- Fixed upright shaft on which a link swings by up to 19 degrees. An encoder that rides on the link reads the angle against this shaft.
- Heights, from the underside of the plate that holds it: plate 0 to 8 mm, with a reamed 6 mm hole; spacer to 22.1; two ball bearings with a 6 mm bore and the shim between them to 33.1; second spacer to 37.1; M6 lock nut to 44.1.
- The encoder's coupling starts at 46.6. It has a 4 mm bore, 9 mm deep, and an M3 set screw at 50.1. The encoder's own shaft ends at 57.6.
- The plate is open below. Everything else goes on from above, the nut included.
- Load: 120 N, level, any direction, at the middle of the bearings.
- No play or turning in the plate.
- One a year, dry room.

Everything is threaded on from above, so the shaft steps down toward its top: press seat, journal, M6 thread, 4 mm stub. The nut passes over the stub.

I turn it from 10 mm hexagon bar in 303 stainless steel. The bar's own flats give a 4 mm head, which stops the shaft against the plate. The seat is 6.03 mm in the 6 mm hole, and the journal 5.98 mm so that the bearings slide on.

The load acts 19.6 mm above the plate, so the journal bends there with 120 x 19.6 = 2,350 N·mm. With a section modulus of 21 mm³ that is 112 MPa, about half the yield, without counting the help of the clamped spacers.

The thread begins at 33.1 mm, just past the bearings, so no ring sits on threads. The stub is 8 mm long and ends 4 mm short of the encoder's shaft. A flat on its last 6 mm takes the set screw.

The part in FreeCAD (millimetres):

```python
"""Foot shaft, drawn upside down: z = 0 is the underside of its plate, and the brief's heights run toward -z."""

import math

import FreeCAD as App
import Part
from FreeCAD import Vector

LEAD_IN = 0.3
SLIP = 0.02
SHEET_T = 6  # the sheet on the floor; every Z_ below is a height above the floor
BASE_H = 55
BAR_T = 8
PIN_D, PIN_HEAD, PIN_HEAD_H, PIN_TAIL = 6, 10, 4, 8.5
PIN_SEAT = PIN_D + 0.03  # in a reamed hole
BEARING_W = 5
FLANGE_T = 1.1
SHIM_T = 1
BEARING_PAIR = 2 * BEARING_W + SHIM_T
SPACER_H = 4
PIN_THREAD = SPACER_H + PIN_TAIL  # it runs out inside the second spacer, clear of the bearings
BALL_W = 9
STUB_D, STUB_L, STUB_FLAT, FLAT_L = 4, 8, 1.5, 6  # turns an encoder's coupling, and lets the nut pass
PLATE_T = 5
Z_BAR = SHEET_T + BASE_H
Z_BAR_TOP = Z_BAR + BAR_T
Z_PLATE = Z_BAR_TOP + FLANGE_T + SPACER_H
Z_TOP = Z_PLATE + PLATE_T
Z_OUTPUT = Z_TOP - FLANGE_T - SPACER_H - PLATE_T
Z_EYE = Z_TOP + SPACER_H  # underside of the link's bearings
OUTPUT_SPACER_H = Z_EYE - Z_OUTPUT - PLATE_T
ANCHOR_SPACER_H = Z_EYE - Z_BAR_TOP
PLATE_GRIP = PLATE_T + SPACER_H + BEARING_PAIR  # the plain length of a pin
OUTPUT_GRIP = PLATE_T + OUTPUT_SPACER_H + BALL_W
ANCHOR_GRIP = BAR_T + ANCHOR_SPACER_H + BEARING_PAIR
SHAFT_FLAT = 2.5
OVER = App.Rotation(Vector(0, 1, 0), 180)


def revolved(outline):
    """A turned body from its (radius, z) outline."""
    points = [Vector(r, 0, z) for r, z in outline]
    face = Part.Face(Part.makePolygon(points + points[:1]))
    return face.revolve(Vector(0, 0, 0), Vector(0, 0, 1), 360)


def hexagon(across_flats, z0, z1):
    r = across_flats / 2 / math.cos(math.radians(30))
    points = [Vector(r * math.cos(math.radians(60 * i)), r * math.sin(math.radians(60 * i)), z0) for i in range(6)]
    face = Part.Face(Part.makePolygon(points + points[:1]))
    return face.extrude(Vector(0, 0, z1 - z0))


def flat(z0, z1, across=SHAFT_FLAT):
    """What a set screw's flat takes from a shaft."""
    return Part.makeBox(PIN_D, PIN_D, z1 - z0, Vector(-PIN_D / 2, across, z0))


def stub():
    r = STUB_D / 2
    part = revolved([(0, 0), (r, 0), (r, STUB_L - LEAD_IN), (r - LEAD_IN, STUB_L), (0, STUB_L)])
    return part.cut(flat(STUB_L - FLAT_L, STUB_L, STUB_FLAT))


def pin(plate_t, grip, stub_on=None):
    """A pin that hangs from its hexagon head at z = 0: press seat, journal and M6 thread. A stub on its "head" or "tail" turns an encoder."""
    r, seat, tip = (PIN_D - SLIP) / 2, plate_t - LEAD_IN, -grip - PIN_THREAD
    part = revolved([(0, tip), (r - 0.7, tip), (r, tip + 0.7), (r, -seat), (PIN_SEAT / 2, LEAD_IN - seat), (PIN_SEAT / 2, 0), (0, 0)])
    part = part.fuse(hexagon(PIN_HEAD, 0, PIN_HEAD_H))
    if stub_on:
        place = {
            "head": App.Placement(Vector(0, 0, PIN_HEAD_H), App.Rotation()),
            "tail": App.Placement(Vector(0, 0, tip), OVER),
        }[stub_on]
        part = part.fuse(stub().transformed(place.toMatrix()))
    return part.removeSplitter()


PINS = {  # the thickness of its plate, its plain length, and where its stub is
    "Pivot pin": (PLATE_T, PLATE_GRIP, None), "Output pin": (PLATE_T, OUTPUT_GRIP, None), "Anchor pin": (BAR_T, ANCHOR_GRIP, None),
    "Encoder shaft": (PLATE_T, PLATE_GRIP, "tail"), "Foot shaft": (BAR_T, ANCHOR_GRIP, "tail"), "Apex shaft": (PLATE_T, PLATE_GRIP, "head"),
}

result = pin(*PINS["Foot shaft"])
Part.show(result)
```
